Two gripper jaws must close by the same amount. A pinion between two racks couples them, and that pinion is your part.

Datum: the middle of the free length of a fixed 6 mm steel pin, on its axis. The racks are round bars, 12 mm across, on opposite sides of the pin with their axes 14 mm from it. Their teeth are module 1, 20°, with the pitch line 5 mm from the bar's axis toward the pin. Across that line the teeth are about 6.5 mm wide. Flat walls lie at 20.5 mm to each side along the pin, and nothing else holds the pinion in place.

Each rack travels 35 mm. If one jaw is blocked, a rack pushes with up to 415 N in closing and 483 N in opening. It runs greased behind a cover. We build 1,000 grippers a year, with one pinion in each.

The pitch lines lie 14 - 5 = 9 mm from the pin, so the pinion has 18 teeth of module 1. A 35 mm stroke turns it 35 / 9 rad, or 223°.

A jaw blocked in opening puts 483 N on a tooth over 6.5 mm of contact. With a Lewis factor of 0.31 that is 483 / (6.5 x 1 x 0.31) = 240 MPa, which 42CrMo4 bears without case hardening. The blank is turned, reamed and hobbed.

The teeth are 14 mm wide, so they cover the racks' contact with room for error in position. Plain hubs, 12 mm across, extend both ways to a total length of 40.6 mm. They meet the walls with 0.2 mm of play on each side and keep the teeth centred without rings or spacers. They also pass the round racks with 2 mm to spare.

The bore is 6.05 mm and runs directly on the pin over the full length, as the motion is slow and short.

The part in build123d (millimetres):

```python
"""Gripper pinion."""

from math import acos, cos, degrees, pi, radians, sin, tan
from build123d import *

BACKLASH = 0.08


def polar(radius, angle):
    return radius * cos(radians(angle)), radius * sin(radians(angle))


ADAPTER_T = 30
BACK_PLATE_T = 3
BODY_FRONT = 80
BODY_FLOOR = 6
BODY_REAR = ADAPTER_T + BACK_PLATE_T
GRIP_TEETH = 18
AXLE_D = 6


def outline(points, radius=0):
    """A face through (u, v) or (u, v, corner radius)."""
    with BuildSketch() as sketch:
        Polygon(*[p[:2] for p in points], align=None)
        for p in points:
            if r := p[2] if len(p) > 2 else radius:
                fillet(sketch.vertices().sort_by_distance((*p[:2], 0))[0], r)
    return sketch.face()


def turned(profile):
    return Solid.revolve(Plane.XZ * outline(profile), 360, Axis.Z)


def rod(radius, z0, z1, bore=0):
    return turned([(bore, z0), (radius, z0), (radius, z1), (bore, z1)])


def gear_outline(teeth, module=1):
    """Involute teeth of 20 degrees, the first on the u axis."""
    pitch = module * teeth / 2
    base, root, tip = pitch * cos(radians(20)), pitch - 1.25 * module, pitch + module
    involute = lambda r: tan(acos(min(base / r, 1))) - acos(min(base / r, 1))
    half = lambda r: degrees((pi * module - BACKLASH) / 4 / pitch + involute(pitch) - involute(r))
    edges = []
    for k in range(teeth):
        at, on = k * 360 / teeth, (k + 1) * 360 / teeth
        rising = [polar(r, at - half(r)) for r in (root, pitch, tip)]
        falling = [polar(r, at + half(r)) for r in (tip, pitch, root)]
        edges += [
            Edge.make_three_point_arc(*rising), Edge.make_line(rising[2], falling[0]), Edge.make_three_point_arc(*falling),
            Edge.make_line(falling[2], polar(root, on - half(root))),
        ]
    return Face(Wire(edges))


GRIP_PINION_HALF, GRIP_TEETH_HALF, GRIP_HUB_D = (BODY_FRONT - BODY_FLOOR - BODY_REAR) / 2 - 0.2, 7, 12
GRIP_PINION = [
    (AXLE_D / 2 + 0.025, -GRIP_PINION_HALF), (GRIP_HUB_D / 2, -GRIP_PINION_HALF), (GRIP_HUB_D / 2, -GRIP_TEETH_HALF),
    (GRIP_TEETH / 2 + 1, -GRIP_TEETH_HALF), (GRIP_TEETH / 2 + 1, GRIP_TEETH_HALF), (GRIP_HUB_D / 2, GRIP_TEETH_HALF),
    (GRIP_HUB_D / 2, GRIP_PINION_HALF), (AXLE_D / 2 + 0.025, GRIP_PINION_HALF),
]

with BuildPart() as pinion:
    extrude(gear_outline(GRIP_TEETH), GRIP_TEETH_HALF, both=True)
    add(rod(GRIP_HUB_D / 2, -GRIP_PINION_HALF, GRIP_PINION_HALF))
    add(rod(GRIP_PINION[0][0], -GRIP_PINION_HALF, GRIP_PINION_HALF), mode=Mode.SUBTRACT)

result = pinion.part
```
